This part hangs a folding leg under the 22 mm square steel spine of an outdoor drying rack. Measured from the pivot axis, the spine's underside is 43 mm up. The leg is 25 mm wide, with a 1 mm nylon washer on each side and up to 0.1 mm of paint on every face. It turns on a 9.92 mm bolt shoulder, from 10 degrees outward through about 100 degrees, and its top sweeps a 37.4 mm radius. An 8 mm square stop bar, tilted with the open leg, sits 20.8 mm inward and 22.7 mm up. Spring buttons with 8.4 mm noses, 4.2 mm long, on 9.92 mm shanks push out sideways 18 mm down it. They must lock it open, and folded anywhere from 98.7 to 101.3 degrees, yet be released by fingertips. A 60 N push acts 1,237 mm down the leg. Yearly need: 40,000.

An inverted U supports the bolt and both buttons on two cheeks. At 40,000 a year it comes from a progressive die, in 3 mm S355 strip, with a 5.7 mm inside bend radius. It is welded to the spine, and then the pivot and lock holes are reamed in line.

The cheeks stand 27.4 mm apart: leg, washers and four coats of paint. The web's underside is 40 mm above the pivot, so the leg's top swings clear of it and of the bends.

The open lock hole is 8.5 mm, for little play. The folded one is 9.5 mm, to span its range of angles. A 13.5 mm conical recess round each lets a fingertip follow the button in. It leaves a 1.5 mm land at the open hole. Each button presses there with 60 × 1,237 / 18 / 2 = 2.06 kN, which is 164 MPa on 8.4 × 1.5 mm. The square hole for the stop bar is 8.4 mm, and the bar is welded from outside.

The model, in CadQuery:

```python
"""Bracket. An inverted U about the pivot; +x is the side that the leg folds to."""

import math

import cadquery as cq

TUBE = 25
PIVOT_DROP = 43
LEAN = 10
SLEEVE_BORE = 10
SPACER = 1
CHEEK_W, CHEEK_H, CHEEK_R, CHEEK_TIP_R = 58, 70, 18, 4
SHEET, SHEET_R = 3, 5.7  # the bracket carries the leg's whole moment
BRACKET_IN = TUBE + 2 * SPACER + 0.4  # room for four coats of powder
BRACKET_OUT = BRACKET_IN + 2 * SHEET
PIN_W = 8
PIN_UP = 26
PIN_HOLE = 8.4
LOCK_R = 18  # pivot to button
OPEN_HOLE, FOLDED_HOLE = 8.5, 9.5  # both reamed; the wider one spans the angles of the two folded legs
DISH_D, DISH_ANGLE = 13.5, 118  # a finger recess round each of them
PIN_AT = ((TUBE + PIN_W) / 2, PIN_UP)  # across and along the leaning leg
LOCK_HOLES = [
    (OPEN_HOLE, (-LOCK_R * math.sin(math.radians(LEAN)), -LOCK_R * math.cos(math.radians(LEAN)))),
    (FOLDED_HOLE, (LOCK_R, 0)),
]

channel = (
    cq.Workplane("XY", origin=(0, 0, PIVOT_DROP - CHEEK_H))
    .box(CHEEK_W, BRACKET_IN, CHEEK_H - SHEET, centered=(True, True, False))
    .edges("|X and >Z")
    .fillet(SHEET_R)
)
bracket = (
    cq.Workplane("XY", origin=(0, 0, PIVOT_DROP - CHEEK_H))
    .box(CHEEK_W, BRACKET_OUT, CHEEK_H, centered=(True, True, False))
    .edges("|X and >Z")
    .fillet(SHEET_R + SHEET)
    .edges("|Y and <Z and >X")
    .fillet(CHEEK_R)
    .edges("|Y and <Z and <X")
    .fillet(CHEEK_TIP_R)
    .cut(channel)
)

sleeve_bore = cq.Workplane("XZ").circle(SLEEVE_BORE / 2).extrude(BRACKET_OUT, both=True)
pin_hole = (
    cq.Workplane("XZ")
    .transformed(rotate=(0, 0, -LEAN))
    .center(*PIN_AT)
    .rect(PIN_HOLE, PIN_HOLE)
    .extrude(BRACKET_OUT, both=True)
    .edges("|Y")
    .fillet(SHEET / 2)
)
bracket = bracket.cut(sleeve_bore).cut(pin_hole)

for d, (x, z) in LOCK_HOLES:
    for plane, side in (("XZ", -1), ("ZX", 1)):
        bracket = (
            bracket.copyWorkplane(cq.Workplane(plane, origin=(x, side * BRACKET_OUT / 2, z)))
            .pushPoints([(0, 0)])
            .cskHole(d, DISH_D, DISH_ANGLE, depth=SHEET)
        )

result = bracket
```
